- Two steel hose ports leave a chiller through its rear plate. This part sits between them and the plate.
- Ports: 82 mm apart, each with an M16 thread that passes out through the plate and a hexagon behind it, 22 mm across flats and 7 mm thick, with two corners on the line between the ports. The hexagons' front faces lie 3 mm behind the plate.
- Plate: 1.5 mm stainless sheet with two holes of 20.4 mm. Nuts outside, on nylon washers, pull the ports forward.
- Users tighten hose nuts on the ports, 10 N·m at most; the ports must not turn, as pipes are welded to them.
- Ports may be at −20 °C: steel must not touch steel, or the plate sweats.
- Room behind the plate: 29 mm.
- Yearly number: 2,500.

One piece for both ports is what stops them from turning. A spanner's 10 N·m on one port becomes a pair of forces on the two plate holes, 10 / 0.082 = 122 N each, which the plate takes easily.

The slab is 117 x 35 mm and fills the 3 mm between hexagons and plate. Behind it stand two hexagonal sockets, 22.2 mm across flats where they begin and as deep as the hexagons, with walls of 2.5 to 2.7 mm. In front, two 20 mm spigots enter the plate's holes by 1.3 mm. They stop 0.2 mm short of its outer face, so the nuts clamp the plate and not the plastic's end. Their bore of 16.4 to 16.6 mm keeps the threads at least 1.7 mm from the edge of the hole.

Nylon with 30 % glass is strong enough for the socket corners and insulates. Moulding forms all of it in one shot, with 1° of draft in the sockets.

The model, in CadQuery:

```python
"""Port block. Holds both hexagons against the spanner.

The origin lies midway between the ports, level with the hexagons' front faces; z points out through the plate.
"""

import math

import cadquery as cq

WALL = 2.5
DRAFT = 1
ROOT_R = WALL / 2
T = 1.5
RISER_X = 41
PORT_THREAD = 16
PORT_COLLAR = (22, 7)
BLOCK_T, BLOCK_SPIGOT = 3, 20  # plastic keeps the cold ports off the rear plate

(flats, thick), top = PORT_COLLAR, BLOCK_T + T - 0.2
corners = 1 / math.cos(math.pi / 6)  # width over corners for a width over flats of 1

collars = (
    cq.Workplane("XY")
    .rarray(2 * RISER_X, 1, 2, 1)
    .polygon(6, flats * corners)
    .offset2D(2.8)
    .extrude(-thick, taper=DRAFT)
)
block = (
    cq.Workplane("XY")
    .slot2D(2 * RISER_X + flats + 13, flats + 13)
    .extrude(BLOCK_T)
    .union(collars)
)
# the edges in which the collars rise from the floor
block = (
    block.edges()
    .filter(lambda e: abs(e.Center().z) < 0.01 and e.Length() < flats)
    .fillet(ROOT_R)
)

# the hexagon sockets widen towards their mouths
mouth = flats + 0.2 + 2 * thick * math.tan(math.radians(DRAFT))
sockets = (
    cq.Workplane("XY", origin=(0, 0, -thick))
    .rarray(2 * RISER_X, 1, 2, 1)
    .polygon(6, mouth * corners)
    .extrude(thick, taper=DRAFT)
)
spigots = (
    cq.Workplane("XY")
    .rarray(2 * RISER_X, 1, 2, 1)
    .circle(BLOCK_SPIGOT / 2)
    .extrude(top)
)
bore = cq.Solid.makeCone(PORT_THREAD / 2 + 0.2, PORT_THREAD / 2 + 0.3, top)
bores = (
    cq.Workplane("XY")
    .rarray(2 * RISER_X, 1, 2, 1)
    .eachpoint(lambda loc: bore.moved(loc))
)

result = block.cut(sockets).union(spigots).cut(bores)
```
